- One of five identical pieces, nested as a stack, that keep gas at 13 MPa from the room in a shut-off valve and open it by springing upward.
- Heights are from the top of the body's sealing bead, which is 14.5 to 15.1 mm across.
- At the bead a flat ring clamps the stack with 11 kN. Outside it the body falls away at 30° and the clamp at 20°, in a pocket 16.5 mm across. Inside it the clamp, which is the valve's bonnet, rises at 18° until 8.8 mm across. The clamped stack may be 0.35 mm thick.
- Shut: a button with a spherical face of 30 mm radius holds the middle down, underside at 0.3, on a plastic seat 3.4 to 7.4 mm across. Open: 0.4 mm higher.
- Hydrogen, inert gases and vacuum; no coating or lubricant.
- About 73,000 cycles; 10,000 pieces a year.

Bending stress grows with thickness, so the stack is made of thin foils. At 0.06 mm, a foil's flat middle, bent both ways to the button's 30 mm sphere, sees 206,000 x 0.06/(60 x (1 - 0.3)) = 294 MPa. A single 0.3 mm sheet would see 1,470 MPa, beyond the 1,300 MPa at which the strip may yield.

The material is C-22 strip, cold-rolled to spring temper with a yield of at least 1,300 MPa. It is blanked and domed in a press, which suits 10,000 a year. There is no hole, so the rim is the only edge to seal.

The shape drawn is the foil in the shut valve. The press must make it a dome 0.75 mm high, held to 0.03 mm, with a flat top 5 mm across and a flat rim from 14.5 mm outward, so that it springs up past the open valve's 0.7 mm. Pressed as drawn, it would stay at 0.3 mm when there is no gas to lift it. The middle is dished to the button over the seat's 7.4 mm, then a free bulge runs down to the bead. The rim is flat across the bead's 0.3 mm and crimped down at 20° to 16.4 mm across, which leaves 0.05 mm all round in the pocket. Fatigue life at full pressure has to be shown by a cycle test.

CAD program (build123d, mm):

```python
"""Diaphragm. As it sits in the shut valve: the rim crimped for good, the dome sprung down onto the seat by the button"""

from math import radians, sqrt, tan
from build123d import *

BEAD_ID = 14.5
BEAD_W = 0.3
LIP_IN = 0.2
SEAT_D = 7.8
DIAPHRAGM_D = 16.4
FOIL = 0.06
SHUT_H = 0.3
CRIMP_ANGLE = 20  # the bonnet bends the rims down over the bead's outer edge
BUTTON_R = 30
BONNET_DISH = 18


def sag(d):
    """Rise of the button's face at that diameter."""
    return BUTTON_R - sqrt(BUTTON_R ** 2 - d ** 2 / 4)


BEAD_D = BEAD_ID + 2 * BEAD_W
CRIMP_SLOPE = tan(radians(CRIMP_ANGLE))
SEAT_FACE_D = SEAT_D - 2 * LIP_IN


def make_ply(middle):
    """Foil of one thickness over that line, which runs from the axis to the rim."""
    with BuildPart() as ply:
        with BuildSketch(Plane.XZ):
            with BuildLine():
                add([middle, Pos(0, FOIL) * middle])
                for end in (middle @ 0, middle @ 1):
                    Line(end, end + Vector(0, FOIL))
            make_face()
        revolve(axis=Axis.Z)
    return ply.part


with BuildLine() as line:
    dish = TangentArc((0, SHUT_H), (SEAT_FACE_D / 2, SHUT_H + sag(SEAT_FACE_D)), tangent=(1, 0))
    bulge = Spline(dish @ 1, (BEAD_ID / 2, 0), tangents=(dish % 1, (1, -tan(radians(BONNET_DISH)))))
    Polyline(bulge @ 1, (BEAD_D / 2, 0), (DIAPHRAGM_D / 2, (BEAD_D - DIAPHRAGM_D) / 2 * CRIMP_SLOPE))

result = make_ply(line.wire())
```
